Water, air and current lines for the tool cross the side of a robot's forearm. They lie between two posts, and this part closes the top so that they can't lift out.

- Posts: 16 mm in diameter, 129.8 mm apart, with flat ends at one height. Each has an M6 thread.
- Five lines, each 20 mm thick, pass below it.
- A snagged line may pull it outward with 300 N at mid-span.
- Fitters take it off at every tool change, often with gloves on.
- Weld spatter, coolant and wet cleaning.
- 1,200 a year.

A straight strip across two posts is all the job needs. It is laser-cut from 6 mm S235 and zinc-plated against coolant.

At mid-span, 300 N bends it with 300 × 129.8 / 4 = 9.7 N m. A section of 22 × 6 mm has 132 mm³, so the stress is 74 MPa, about a third of what the steel bears. Strip of 3 mm would see four times as much and stay bent.

The 22 mm width covers the 16 mm posts with 3 mm on each side. Two 6.6 mm holes, 129.8 mm apart, take the M6 screws with enough play for the posts' position.

The bar runs 16 mm past each hole, which makes it about 162 mm long and gives a gloved hand an end to hold. Its corners are rounded by 3 mm and it is tumbled, because lines and fingers rub along it. It has no top or bottom, so it can't be fitted the wrong way round.

CAD program (build123d, mm):

```python
"""Line bar."""

import math
from typing import NamedTuple
from build123d import *

class Holes(NamedTuple):
    """Equal holes that open toward `way`. kind: drill or thread (through); blind, tap or ream (blind); spot (flat floor); seat (a fit) or face (milled)."""
    kind: str
    way: tuple
    at: list
    d: float
    depth: float
    above: float = 0  # metal that stands over the mouth before it is cut
    cored: float = 0  # the opening that is there already
    pitch: float = 0  # of a fine thread
    lead: float = 0  # length of a 30 degree lead-in for an O-ring


NEAR = (0, 0, 1)


def on(plane, *points):
    return [tuple(plane.from_local_coords(p)) for p in points]


SEAT_CHAMFER = 0.5
PITCH = {3: 0.5, 4: 0.7, 5: 0.8, 6: 1, 8: 1.25, 10: 1.5, 12: 1.75, 16: 2, 20: 2.5, 24: 3}
CLEAR = {3: 3.4, 4: 4.5, 5: 5.5, 6: 6.6, 8: 9, 10: 11, 12: 13.5, 16: 17.5, 24: 26}
LINE_POSTS = [(728, -102), (846, -48)]
BAR_W = 22
BAR_T = 6
BAR_SPAN = math.dist(*LINE_POSTS)
LINE_BAR = (-16, BAR_SPAN + 16), (-BAR_W / 2, BAR_W / 2), 3  # x, y, corner


def half_section(points, plane=Plane.XY):
    """A profile of (radius, height) points beside a plane's z axis."""
    return Face(Wire.make_polygon(on(plane, *[(r, 0, z) for r, z in points])))


def block(x, y, z, mode=Mode.ADD, r=0, plane=Plane.XY):
    """A block between pairs of x, y and z, its upright edges rounded by r."""
    with BuildSketch(plane.offset(z[0])) as outline:
        with Locations((sum(x) / 2, sum(y) / 2)):
            RectangleRounded(x[1] - x[0], y[1] - y[0], r) if r else Rectangle(x[1] - x[0], y[1] - y[0])
    extrude(outline.sketch, z[1] - z[0], mode=mode)


def tap_drill(holes):
    return round(holes.d - (holes.pitch or PITCH[holes.d]), 1)


def drilled_depth(holes):
    """How far the drill's full diameter goes in a blind hole."""
    return holes.depth + {"tap": 2.5 * (holes.pitch or PITCH.get(holes.d, 0)), "ream": 1.5}.get(holes.kind, 0)


def hole_profile(holes):
    r, top = holes.d / 2, holes.above
    if holes.kind in ("tap", "ream", "blind"):
        core = {"tap": lambda: tap_drill(holes) / 2, "ream": lambda: r - 0.1, "blind": lambda: r}[holes.kind]()
        end = drilled_depth(holes)
        return list(dict.fromkeys([(0, top), (r, top), (r, -holes.depth), (core, -holes.depth), (core, -end), (0, -end - core * math.tan(math.radians(20)))]))
    island = max(-holes.cored / 2, 0)
    flare, lead = (holes.lead * math.tan(math.radians(30)), holes.lead) if holes.lead else (SEAT_CHAMFER, SEAT_CHAMFER)
    mouth = [(r + flare, top), (r, top - lead)] if holes.kind == "seat" and not island else [(r, top)]
    return [(island, top), *mouth, (r, -holes.depth), (island, -holes.depth)]


def machine(*cuts):
    for holes in cuts:
        tool = Solid.revolve(half_section(hole_profile(holes)), 360, Axis.Z)
        add([Plane(at, z_dir=holes.way) * tool for at in holes.at], mode=Mode.SUBTRACT)


def pierce(points, d, z0, z1):
    machine(Holes("drill", NEAR, [(*p[:2], z1) for p in points], d, z1 - z0))


with BuildPart() as bar:
    block(*LINE_BAR[:2], (0, BAR_T), r=LINE_BAR[2])
    pierce([(0, 0), (BAR_SPAN, 0)], CLEAR[6], 0, BAR_T)

result = bar.part
```
